Air in a vacuuming robot passes from a hose into a lift-out bin and on to a blower. Three joints at the steel deck need sealing: two under the bin's ports, and one between deck and blower.

- Each joint is a 4.2 mm gap between flat, parallel faces.
- The deck's openings are a 32 mm hole and, at the blower, a group of slots within a 38 mm circle.
- The bin's ports have flanges of 60 mm with a 32 mm bore. The blower's flat face starts at 34 mm diameter.
- The empty bin weighs about 9 N, and nothing else holds it down when it is put in.
- Suction is up to 4 kPa, with dust.
- The bin goes in and out daily.
- 1,200 a year.

The limit is the bin's weight: two seals together must close under 9 N. That rules out solid rubber and calls for a soft sponge, one that needs only about 5 kPa to lose a third of its height.

The ring is 54 mm outside and 42 mm inside. The bore clears the 38 mm circle of slots, and the outside stays within the 60 mm flange even when the bin sits a little off centre. Its area is 905 mm², so each ring asks for at most 4.5 N and two for 9 N. The bin only just gives that, so closing is to be tested. Suction then pulls the bin down further.

At 6 mm free height the 4.2 mm gap squeezes it by 30%, enough to follow small errors in the faces. One size serves all three joints, die cut from sheet and glued to the deck.

The part in OpenSCAD (millimetres):

```openscad
// Port gasket. Soft sponge that loses a third of its height at 5 kPa: the empty bin's weight presses two of them shut.

$fn = 96;

GASKET_T = 6;

outer = 54;
inner = 42;
thick = GASKET_T;
eps = 0.01;

difference() {
    cylinder(d = outer, h = thick);
    translate([0, 0, -eps])
        cylinder(d = inner, h = thick + 2 * eps);
}
```
